- Half of a fork that holds a pivot pin in a hydraulic scissor lift. The same part is wanted for the arm pivots and for the cylinder's lower eye.
- Datum: the pin's axis.
- Pin 39.8 mm in diameter; it must not turn or slide out.
- The two halves stand 38 mm apart.
- The flat face that carries the lug lies 48 mm from the axis. For the cylinder's fork it is the 80 mm side of a tube with 15 mm corner radii, so only 50 mm of its width is flat.
- The pin is locked by a 6 mm plate on the lug's face, with two M8 screws 28 mm toward the root and 20 mm to each side.
- Worst load: the cylinder pushes with 73 kN while the lift holds an off-centre load, so 37 kN a lug. The push stands up to 19° off the line from the pin to the root.
- The two bores must line up after the fork is joined to its base.
- 400 a year.

At 37 kN the cylinder's fork governs, and the arm pivots get the same part. A thickness of 20 mm gives 37,000 / (40 × 20) = 46 MPa under the pin. With an 80 mm width the section beside the bore is also 40 × 20 mm, so it sees 46 MPa too. Both are low for S355, as suits a part loaded at every lift.

The head is a 40 mm radius round the pin. Below it the plate runs straight, 80 mm wide, to a square root for the weld.

On the cylinder's tube the outer 15 mm at each side of the root stand over the rounded corners, so the seam there counts for 50 mm only. At 19° the push gives 35 kN along the lug and 12 kN across it, 48 mm from the seam: 35,000 / (50 × 20) + 12,000 × 48 × 6 / (20 × 50²) = 35 + 69 = 104 MPa at the seam's end. This is the lug's highest stress, under a third of the steel's yield. The weld must be sized for it over 50 mm, not 80 mm.

The outline is laser-cut. The 40 mm bore is drilled in a jig after welding, through both lugs at once, because the weld's pull would spoil bores made earlier. Chamfers of 0.8 mm at both mouths lead the pin in. Two M8 threads take the locking plate; every lug has them, so there is only one part to stock.

The model, in build123d:

```python
"""Lug."""

from build123d import *

PIN_D = 40
LEAD_IN = 0.8
LUG_W = 80
LUG_H = 48
LUG_T = 20
KEEPER_SCREWS = ((-20, -28), (20, -28))
Z = Vector(0, 0, 1)


def level(z):
    return Plane.XY.offset(z)


def holes(plane, d, points, depth):
    """Round holes from a plane, against its normal, in the part being built."""
    with BuildSketch(plane) as circles:
        with Locations(*points):
            Circle(d / 2)
    extrude(circles.sketch, amount=-depth, mode=Mode.SUBTRACT)


def rim_edges(part, *heights):
    """The circular edges about Z at those heights."""
    return [e for e in part.edges().filter_by(GeomType.CIRCLE) if any((e.arc_center - Z * z).length < 1e-3 for z in heights)]


with BuildPart() as lug:
    with BuildSketch():
        Circle(LUG_W / 2)
        Rectangle(LUG_W, LUG_H, align=(Align.CENTER, Align.MAX))
    extrude(amount=LUG_T)
    holes(level(LUG_T), PIN_D, [(0, 0)], LUG_T)
    chamfer([e for e in rim_edges(lug, 0, LUG_T) if e.radius < LUG_W / 2 - 1], LEAD_IN)
    holes(level(LUG_T), 8, KEEPER_SCREWS, LUG_T)

result = lug.part
```
